- Carries an air piston's force to a cross pin that rocks two gripper fingers. Datum: the piston's top face, where the rod seats; z up.
- Piston: socket 7 mm across and 3.5 deep, then M6 thread down to 14 deep.
- Seal and guide: a U-cup for a 10 mm rod, then a hard-anodised guide of 9.975 mm, 5.75 long. Over the 5.25 mm stroke the seal works between z = 2 and 10.5, the guide between 5.2 and 16.2.
- Cross pin: hardened needle 3 × 11 at z = 23.7, with a roller on each end; the rollers' inner faces are 4.55 apart.
- Finger arms swing beside the rod, 5.92 apart, from z = 16.4 upward.
- Force: 188 N up, 141 N down; side load estimated at 100 N.
- 2,000 needed yearly.

The upper end must pass between two swinging arms, while the lower end must be round for a seal. So the rod is turned, and two milled flats leave a tongue 4.5 mm thick. The flats start at z = 15.5, which keeps the round shank 0.9 mm below the arms.

The shank is ground to 9.93 mm and nickel plated, leaving 0.03 mm play in the guide. Its lower edge has a 20° lead-in for the U-cup.

A 6.96 mm pilot centres the piston, and the M6 stud only pulls. At its 4.6 mm relief, 141 N gives 8.5 MPa, apart from the tightening load. The stud is 12.5 mm long, so it ends short of the thread's bottom and the shoulder seats first.

The needle is pressed into a 2.98 mm hole. Toughened 42CrMo4 holds that press fit and gives the ground surface a firm base.

The part in FreeCAD (millimetres):

```python
"""Piston rod."""

import math
import FreeCAD as App
import Part
from FreeCAD import Vector

EDGE = 0.3  # broken edges and small lead-ins
SEAL_LEAD_ANGLE = 20  # lead-ins that a seal passes
SEAL_SLOPE = math.tan(math.radians(SEAL_LEAD_ANGLE))
GUIDE_D = 10
ROD_D, ROD_CHAMFER, TONGUE_T = GUIDE_D - 0.07, 0.5, 4.5  # its nickel and the guide's anodising leave 0.03 of play
ROD_L, TONGUE_L, CROSS_Z = 28.5, 13, 23.7
PILOT_SEAT_D, PILOT_PLAY, PILOT_L = 7, 0.04, 3
RELIEF_D, RELIEF_W = 4.6, 1.6
STUD_M, STUD_L, STUD_CHAMFER = 6, 12.5, 0.7
NEEDLE_D = 3
NEEDLE_SEAT = NEEDLE_D - 0.02


def half_section(points):
    """A turned piece's half section from (radius, z) corners."""
    corners = [Vector(0, radius, z) for radius, z in points]
    return Part.Face(Part.makePolygon(corners + corners[:1]))


r, pilot, stud, relief = ROD_D / 2, (PILOT_SEAT_D - PILOT_PLAY) / 2, STUD_M / 2, RELIEF_D / 2

# Threaded stud, relief, pilot, seal lead-in and shank
rod = half_section([
    (0, -STUD_L), (stud - STUD_CHAMFER, -STUD_L), (stud, -STUD_L + STUD_CHAMFER),
    (stud, -PILOT_L - RELIEF_W), (relief, -PILOT_L - RELIEF_W), (relief, -PILOT_L),
    (pilot - EDGE, -PILOT_L), (pilot, -PILOT_L + EDGE), (pilot, 0),
    (r - ROD_CHAMFER, 0), (r, ROD_CHAMFER / SEAL_SLOPE),
    (r, ROD_L - ROD_CHAMFER), (r - ROD_CHAMFER, ROD_L), (0, ROD_L),
]).revolve(Vector(0, 0, 0), Vector(0, 0, 1), 360)

# Two flats leave the tongue
for y in (-TONGUE_T / 2 - ROD_D, TONGUE_T / 2):
    rod = rod.cut(Part.makeBox(2 * ROD_D, ROD_D, TONGUE_L, Vector(-ROD_D, y, ROD_L - TONGUE_L)))

# Seat of the centre pin
rod = rod.cut(Part.makeCylinder(NEEDLE_SEAT / 2, ROD_D, Vector(0, -ROD_D / 2, CROSS_Z), Vector(0, 1, 0)))
sink = NEEDLE_SEAT / 2 + EDGE
for s in (-1, 1):
    rod = rod.cut(Part.makeCone(sink, 0, sink, Vector(0, s * TONGUE_T / 2, CROSS_Z), Vector(0, -s, 0)))

result = rod.removeSplitter()
Part.show(result)
```
